One screw pattern should serve all four joints of a small ROV's claw: two jaw pivots and two drive pins. That makes 600 a year.

Every joint is a fork of two aluminium cheeks with a moving piece between them. Going in from the near face, the screw meets a 5.8 mm counterbore, then a 4.2 mm bore. The bore ends at a step in the far cheek, 11.8 mm from the counterbore's floor, and M3 thread follows. At the drive pins the counterbore is 2.2 mm deep and the far face lies 3.5 mm past the step; the tip may protrude 0.5 mm. The gap is 5.85 mm.

The design load is 3.4 kN across the screw, from a block 5.5 mm wide. The joints swing through 41°, greased, in sea water. The screw must never squeeze the cheeks together, and has to come out for service.

A plain screw would put about half of the 3.4 kN on its thread. This one has a smooth 4.15 mm shank that both cheeks carry, and a short M3 end that only keeps it in.

The shank is 12 mm long in an 11.8 mm bore. Its shoulder seats on the far step while the head stays 0.2 mm off the counterbore's floor, so tightening cannot close the fork.

Shear is low: 3,360 / (2 × 13.5 mm²) = 124 MPa. Bending decides the material. I estimate 650 MPa, still to be tested, so the bar is strain-hardened 316 with a yield of 690 MPa. It also stands sea water once passivated.

The screw is turned from bar. The head is 5.4 mm across and 2 mm high, and sinks into the shallower counterbore. It has a broached 2 mm hexagon. A relief groove behind the thread lets the shoulder seat squarely.

The model, in CadQuery:

```python
"""Shoulder screw."""

from math import cos, radians, sin, tan
import cadquery as cq

head_d, head_chamfer, socket_af = 5.4, 0.3, 2
head_h, socket_depth, socket_drilled = 2, 1.3, 1.6
pin_d = 4.2  # H7 in jaws, blocks and cheeks; all are greased
shank_d, shank_l, shoulder_chamfer = pin_d - 0.05, 12, 0.1  # it lies 2.3 or more in each cheek, so the thread only keeps it in
thread_d = 3
thread_l, relief_d, relief_w = 3.7, 2.3, 1.1
point_slope = tan(radians(31))  # of a 118 degree drill


def screw_profile():
    """Radius and height from the tip to the top of the head; the underside of the head is at 0."""
    end, runout = -shank_l - thread_l, (thread_d - relief_d) / 2
    return [(relief_d / 2, end), (thread_d / 2, end + runout), (thread_d / 2, -shank_l - relief_w),
            (relief_d / 2, -shank_l - relief_w), (relief_d / 2, -shank_l),
            (shank_d / 2 - shoulder_chamfer, -shank_l), (shank_d / 2, -shank_l + shoulder_chamfer), (shank_d / 2, 0),
            (head_d / 2, 0), (head_d / 2, head_h - head_chamfer), (head_d / 2 - head_chamfer, head_h)]


drill_point = socket_af / 2 * point_slope
screw = (
    cq.Workplane("XZ")
    .polyline([(0, -shank_l - thread_l), *screw_profile(), (socket_af / 2, head_h), (socket_af / 2, head_h - socket_drilled),
               (0, head_h - socket_drilled - drill_point)])
    .close()
    .revolve(360, (0, 0, 0), (0, 1, 0))
)
socket_r = socket_af / 2 / cos(radians(30))  # to a corner
socket = (
    cq.Workplane("XY")
    .workplane(offset=head_h)
    .polyline([(socket_r * cos(radians(a)), socket_r * sin(radians(a))) for a in range(0, 360, 60)])
    .close()
    .extrude(-socket_depth)
)

result = screw.cut(socket)
```
